- 20,000 a year of the gear that drives a winch servo's output wheel.
- It turns on a steel pin, 1.5 mm in diameter. Datum: its lower face, z 0, which stands on another turning gear.
- Output wheel, 11.1 mm away: 27 teeth, module 0.6, 25 degrees, shift −0.2, z 0 to 5.4. Its hub comes within 7.6 mm of this axis above that.
- Driving pinion, 9 mm away on the opposite side: 9 teeth, module 0.45, 25 degrees, shift +0.2, z 5.4 to 9.6. Ratio 31:9.
- Below z 5.4 that gear's body comes within 4.2 mm of this axis.
- A fixed boss, 3.7 mm across, hangs round the pin down to z 8.8 and stops the gear.
- 0.31 N m at stall, 128 rpm free.
- Grease; damp, salty air.

The lower teeth are the most heavily loaded: 0.31 N m on a 3 mm pitch radius gives 103 N, friction in the mesh included. I estimate up to 94 MPa at the roots, to be tested. Acetal yields at 65 and nylon softens in damp, so I take PBT-GF30, which breaks at about 130.

A 10-tooth pinion, 5.8 mm high, covers the output wheel's whole face and lifts the upper wheel 0.4 clear of it. The upper wheel has 31 teeth and is 3.6 mm thick. Its tips reach 7.34 mm and clear the output's hub by 0.26.

The fixed boss hangs lower than the wheel's top, so a pocket 10 mm across and 1 deep receives it. A collar 0.2 high in the pocket is the running face and leaves 0.2 mm of end play. The bore is 8.6 mm long, which steadies the gear, and reamed to 1.55.

Both tooth sets are moulded in one mould half. The gate lies in the bore, so no mark stands on a thrust face.

CAD program (CadQuery, mm):

```python
"""Third gear."""

import math
import cadquery as cq

INSIDE_R = 0.3  # where walls meet floors
LEAD_IN = 0.3  # chamfer at seats and bores
THIRD_MESH = (0.45, 9, 31, 0.2, 25, 0.08)
OUTPUT_MESH = (0.6, 10, 27, 0.2, 25, 0.08)
END_PLAY = 0.2  # of each gear along its axis
GEAR_GAP = 2 * END_PLAY  # between wheels that pass over each other
THRUST_H = 0.2  # height of the running collar; the driving pinion ends as far above the wheel's top
OUTPUT_WHEEL_H = 5.4
THIRD_WHEEL_H = 3.6
THIRD_PINION_H = OUTPUT_WHEEL_H + GEAR_GAP
THIRD_H = THIRD_PINION_H + THIRD_WHEEL_H
THIRD_RIM_D, THIRD_POCKET = 10, 1  # the fixed boss round the pin hangs into this pocket
PIN_BORE = 1.55
PIN_BOSS_D = 3.7


def up(z):
    return cq.Workplane("XY", origin=(0, 0, z))


def toothed(plane, module, teeth, shift, pressure_angle, thinning=0.0, turn=0.0):
    """Involute spur teeth, 2.25 modules deep, with fully rounded roots and the middle of one tooth at the angle turn."""
    alpha, pitch_r, step = math.radians(pressure_angle), module * teeth / 2, 2 * math.pi / teeth
    base_r, tip_r, root_r = pitch_r * math.cos(alpha), pitch_r + module * (1 + shift), pitch_r - module * (1.25 - shift)

    def roll(r):
        return math.acos(min(base_r / r, 1))

    def half_angle(r):
        pitch_half = (math.pi / 2 + 2 * shift * math.tan(alpha) - thinning / module) / teeth
        return pitch_half + math.tan(alpha) - alpha - math.tan(roll(r)) + roll(r)

    def bottom(r):
        """How far down an arc reaches that touches both flanks of a gap at r."""
        gap = step / 2 - half_angle(r)
        return r * (math.cos(roll(r)) - math.sin(gap)) / math.cos(gap + roll(r))

    def at(r, angle):
        return r * math.cos(angle), r * math.sin(angle)

    foot_r = min((root_r + module * k / 200 for k in range(1, 150)), key=lambda r: abs(bottom(r) - root_r))
    radii, foot = [foot_r + (tip_r - foot_r) * f for f in (0, 0.1, 0.2, 0.4, 0.7, 1)], half_angle(foot_r)
    profile = plane.moveTo(*at(foot_r, math.radians(turn) - foot))
    for k in range(teeth):
        middle = math.radians(turn) + k * step
        profile = (
            profile.spline([at(r, middle - half_angle(r)) for r in radii[1:]], includeCurrent=True)
            .threePointArc(at(tip_r, middle), at(tip_r, middle + half_angle(tip_r)))
            .spline([at(r, middle + half_angle(r)) for r in radii[-2::-1]], includeCurrent=True)
            .threePointArc(at(root_r, middle + step / 2), at(foot_r, middle + step - foot))
        )
    return profile.close()


def pinion(z, mesh):
    return toothed(up(z), mesh[0], mesh[1], mesh[3], mesh[4])


def wheel(z, mesh):
    """A wheel of an even count is turned half a pitch, so that a gap faces its pinion's tooth."""
    return toothed(up(z), mesh[0], mesh[2], -mesh[3], mesh[4], mesh[5], 0 if mesh[2] % 2 else 180 / mesh[2])


web = THIRD_H - THIRD_POCKET
pocket = up(web).circle(THIRD_RIM_D / 2).extrude(THIRD_POCKET).faces("<Z").edges().fillet(INSIDE_R)

result = (
    pinion(0, OUTPUT_MESH)
    .extrude(THIRD_PINION_H)
    .union(wheel(THIRD_PINION_H, THIRD_MESH).extrude(THIRD_WHEEL_H))
    .cut(pocket)
    .union(up(web).circle(PIN_BOSS_D / 2).extrude(THRUST_H))
    .cut(up(0).circle(PIN_BORE / 2).extrude(THIRD_H))
    .faces("<Z")
    .edges(cq.selectors.NearestToPointSelector((0, 0, 0)))
    .chamfer(LEAD_IN)
)
```
